Please design the front of a 16 A, 400 V outdoor plug, 200,000 a year. It carries and covers five pins. Positions in mm from the contact floor, forward positive.

- Socket: 56.1 outside, 48.8 clear inside, 37 deep; key 6 wide, keyway floor at radius 32.6.
- Pins: 7 mm at the key, four of 5 mm, at 72° on a 26.5 circle. Collars 9 across, −2.5 to −4.5, outward flat 3.6 from centre.
- Pin carrier: 42 across, face at −4.7; central 3.5 × 12 plastics screw, head at −16.5.
- Housing: M52 × 2, −8 to −16; nose at −7.7 with a 1.5 stop tooth; bore 48.2 over a 44 × 2 O-ring, −17.9 to −20.6; radial 3.5 lock screw at −13.2, tip at radius 24; screw and tooth's stop face 90° anticlockwise from the key, seen from the front.
- Locking ring: 68.5 between lugs, fitted from behind, pushes forward at −6 with 350 N.
- Face gasket: bore 53.2, 2 thick, back at −3.

The part holds live pins and two seals to size, so I mould it in flame-retardant PA6 with 30% glass. The bore opens from 48.8 to 50.4 mm for draft, which leaves 2.5 mm of wall even under the label field. The key is 3.8 mm high and clears the keyway's floor by 0.75 mm.

The flange is 68 mm across, so the ring's lugs pass it. A groove ahead of it, 54 mm at its root, stretches the gasket by 1.5%.

Behind the 2.5 mm floor, five seats with flats key the collars and end level with the carrier's face. A central boss with a 2.8 mm pilot hole gives the screw 9.5 mm of grip.

The O-ring's seat is 45.3 mm across. That stretches the ring 3% and leaves 1.45 mm under the housing, a squeeze of about 26%. A tooth on the flange meets the housing's tooth and sets its angle. The lock screw's pocket is 4.1 mm wide and 0.5 mm deeper than the tip.

The part in build123d (millimetres):

```python
"""Shroud."""

from math import radians, tan
from build123d import *

WALL = 2.5
DRAFT = 0.6
PLAY = 0.2
EDGE_R = 0.6
SHROUD_R, SHROUD_BORE_R, SHROUD_MOUTH_R, SHROUD_L = 28.05, 24.4, 25.2, 37
PIN_CIRCLE_R, POLES = 13.25, 5
PHASE_D = 5
EARTH_D = 7
KEY_W, KEY_H, KEY_L = 6, 3.8, 8.5
FIELD_W, FIELD_L, FIELD_Z, FIELD_DEPTH = 12, 31, 19, 0.4
FLANGE_R, FLANGE_Z, FLANGE_DRAFT = 34, -6, 1.4
GASKET_Z = -3
GASKET_T = 2
GASKET_SEAT_R = 27
JOINT_D = 52
JOINT_START = -8
JOINT_END = -16
STOP_L, STOP_H, RELIEF_R = 6, 1.5, 24.7
NOSE_Z = FLANGE_Z - STOP_H - PLAY
SPIGOT_R, SPIGOT_BORE_R, SPIGOT_END, SPIGOT_BEAD = 22.65, 21.4, -21.5, 0.25
ORING_FRONT = -17.9
ORING_BACK = -20.6
ORING_ROOM_R = 24.1
CATCH_Z = -13.2
CATCH_D = 4.1
CATCH_FLOOR_R = 23.5
COLLAR_D = 9
COLLAR_T = 2
FLAT_X = 3.6
CARRIER_Z = -WALL - COLLAR_T - PLAY
POCKET_WALL = 1.6
BOSS_D = 7.4
BOSS_END = -14
NOSE_R = 28.2
SCREW_PILOT = 2.8


def lean(length, angle=DRAFT):
    return abs(length) * tan(radians(angle))


def radial(angle, r, z):
    """A place at radius r whose z points away from the plug's axis."""
    return Rot(0, 0, angle) * Pos(r, 0, z) * Rot(0, 90, 0)


def section(points, rounds=()):
    """A half section (r, z) about the axis; rounds: (r, z, radius) at its corners."""
    with BuildSketch() as sketch:
        with BuildLine():
            Polyline(*points, close=True)
        make_face()
        for r, z, radius in rounds:
            fillet(sketch.vertices().sort_by_distance((r, z))[0], radius)
    return Plane.XZ * sketch.sketch


def stop_tooth(inner_r, base_z, side):
    """The threads' starts are timed so that the teeth of flange (side -1) and nose (1) meet before their faces do, with the lock screw over its pocket."""
    with BuildPart() as tooth:
        with BuildSketch(Plane.XY.offset(base_z)):
            Circle(NOSE_R)
            Circle(inner_r, mode=Mode.SUBTRACT)
            with Locations((side * STOP_L / 2, NOSE_R)):
                Rectangle(STOP_L, NOSE_R, mode=Mode.INTERSECT)
        extrude(amount=side * STOP_H)
    return tooth.part


joint_r, flange_draft, groove_z = JOINT_D / 2, lean(FLANGE_R - GASKET_SEAT_R, FLANGE_DRAFT), GASKET_Z + GASKET_T
tube = [(0, 0), (SHROUD_BORE_R, 0), (SHROUD_MOUTH_R, SHROUD_L), (SHROUD_R, SHROUD_L), (SHROUD_R, groove_z)]
flange = [(GASKET_SEAT_R, groove_z), (GASKET_SEAT_R, GASKET_Z), (FLANGE_R, GASKET_Z - flange_draft),
          (FLANGE_R, FLANGE_Z + flange_draft), (NOSE_R, FLANGE_Z), (RELIEF_R, FLANGE_Z), (RELIEF_R, NOSE_Z), (joint_r, JOINT_START)]
# The O-ring, silicone greased, lies between a land that centres the housing and a low bead that strips from the core
spigot = [(joint_r, JOINT_END), (ORING_ROOM_R - PLAY, JOINT_END), (ORING_ROOM_R - PLAY, ORING_FRONT), (SPIGOT_R, ORING_FRONT), (SPIGOT_R, ORING_BACK),
          (SPIGOT_R + SPIGOT_BEAD, ORING_BACK - SPIGOT_BEAD), (SPIGOT_R - PLAY, SPIGOT_END),
          (SPIGOT_BORE_R, SPIGOT_END), (SPIGOT_BORE_R - lean(SPIGOT_END), -WALL), (0, -WALL)]
rounds = [(SHROUD_R, SHROUD_L, 0.9), (SHROUD_MOUTH_R, SHROUD_L, 0.3), (SHROUD_BORE_R, 0, EDGE_R), (SPIGOT_BORE_R, -WALL, EDGE_R),
          (SPIGOT_R, ORING_FRONT, EDGE_R)]
with BuildSketch() as collar_room:
    Circle(COLLAR_D / 2 + PLAY)
    split(bisect_by=Plane.YZ.offset(FLAT_X + PLAY / 2), keep=Keep.BOTTOM)
with BuildPart() as shroud:
    revolve(section(tube + flange + spigot, rounds), Axis.Z)
    # Key
    with BuildPart() as key:
        with BuildSketch(Plane.XY.offset(SHROUD_L)):
            with Locations((SHROUD_R + KEY_H - KEY_W / 2, 0)):
                Circle(KEY_W / 2)
                Rectangle(KEY_W / 2, KEY_W, align=(Align.MAX, Align.CENTER))
        extrude(amount=-KEY_L)
        fillet(key.edges().filter_by(Axis.Z, reverse=True), 0.4)
    # Label field
    with BuildPart(mode=Mode.SUBTRACT):
        with BuildSketch(Plane.XZ):
            with Locations((0, FIELD_Z)):
                RectangleRounded(FIELD_W, FIELD_L, 2)
        extrude(amount=FLANGE_R)
        Cylinder(SHROUD_R - FIELD_DEPTH, 2 * SHROUD_L, mode=Mode.SUBTRACT)
    # Seats that key the pins' collars with the terminal screws outward, and the carrier's boss
    with BuildSketch(Plane.XY.offset(-WALL)):
        with PolarLocations(PIN_CIRCLE_R, POLES):
            Circle(COLLAR_D / 2 + POCKET_WALL)
            add(collar_room.sketch, mode=Mode.SUBTRACT)
    extrude(amount=CARRIER_Z + WALL)
    revolve(section([(SCREW_PILOT / 2, -WALL), (BOSS_D / 2, -WALL), (BOSS_D / 2 - lean(BOSS_END), BOSS_END),
                     (SCREW_PILOT / 2 + lean(BOSS_END + WALL), BOSS_END)]), Axis.Z)
    for place, d in zip(PolarLocations(PIN_CIRCLE_R, POLES), [EARTH_D] + [PHASE_D] * (POLES - 1)):
        with Locations(place):
            Hole((d + PLAY) / 2)
    add(stop_tooth(RELIEF_R, FLANGE_Z, -1))
    # With the housing at its stop, the lock screw stands in this pocket, clear of the floor
    with Locations(radial(90, joint_r, CATCH_Z)):
        Hole(CATCH_D / 2, joint_r - CATCH_FLOOR_R)

result = shroud.part
```
